A flat electronics drawer of 2 mm aluminium, 184 wide, 188 long and about 1 kg loaded, slides rearward out of an outdoor robot on a pair of these, one along each side, so 200 are needed a year. Measured from the drawer's middle, the plate below has M4 threads 98 to each side, 70 ahead and 70 behind, and the drawer has holes for M4 thumb screws 87 to each side and 88 behind, by which it must be clamped against rattling. On the plate a screw head 4 high lies under the drawer's centre line, 86 behind, and socket flanges begin 105 to each side; the modules on the drawer reach 80 to each side. Screw heads stand 2.2 out of the drawer's underside, none of them in line with the one on the plate, and must pass over the plate, bumps reach 3 g, and the drawer has to run dry, without grease, after years in damp air.

Aluminium sliding on aluminium would gall without grease, so the runner is acetal: sawn from flat bar, then milled and drilled.

The section is 22 × 12, and stands 82 to 104 from the drawer's middle, 2 clear of the modules and 1 clear of the sockets. A slot 10.3 deep and 2.3 high takes the drawer's edge with 0.3 mm of play, and its floor lies 5 above the plate, so the 2.2 screw heads pass, and the drawer clears the 4 high head on the plate by 1. The M4 screws stand 16 from the inner face and leave over 3 mm of plastic between their holes and the slot.

At the end the upper lip stops 14 short. This bares a landing where a thumb screw clamps the drawer straight down. Acetal threads would wear with repeated service, so a 5 mm hole there takes a brass insert.

Both ends are cut alike, so the same piece turned round serves left and right, and there is one part to make and stock.

CAD program (OpenSCAD, mm):

```openscad
// Deck runner. x: outward from its inner face, which stands 82 from the drawer's middle; y: along it, from its middle; z: up from the plate.

$fn = 96;
eps = 0.01;

THIN = 2;
CLEAR_4 = 4.5;
INSERT_D = 5;

// two acetal runners carry each drawer: section, and depth, play and floor of the slot
RUNNER = [22, 12];
RUNNER_SLOT = 10;
RUNNER_PLAY = 0.3;
RUNNER_LEDGE = 5;

// the upper lip ends short, and a thumb screw in a brass insert clamps the drawer there
RUNNER_SCREW_X = 16;
RUNNER_LANDING = 14;
THUMB_AT = [5, 6];

DECK_TRAY = [184, 188];
DECK_RUNNER_PITCH = 140;

length = DECK_TRAY[1];
pitch = DECK_RUNNER_PITCH;
w = RUNNER[0];
h = RUNNER[1];
slot = RUNNER_SLOT + RUNNER_PLAY;

// A hole that goes down from the origin, open at both ends.
module drill(d, depth) {
    translate([0, 0, -depth - eps])
        cylinder(d = d, h = depth + 2 * eps);
}

difference() {
    translate([0, -length / 2, 0])
        cube([w, length, h]);

    translate([-eps, -length / 2 - eps, RUNNER_LEDGE])
        cube([slot + eps, length + 2 * eps, THIN + RUNNER_PLAY]);

    for (s = [-1, 1]) {
        translate([-eps, s * length / 2 - RUNNER_LANDING, RUNNER_LEDGE])
            cube([w + 2 * eps, 2 * RUNNER_LANDING, h]);

        translate([RUNNER_SCREW_X, s * pitch / 2, h])
            drill(CLEAR_4, h);

        translate([THUMB_AT[0], s * (length / 2 - THUMB_AT[1]), RUNNER_LEDGE])
            drill(INSERT_D, RUNNER_LEDGE);
    }
}
```
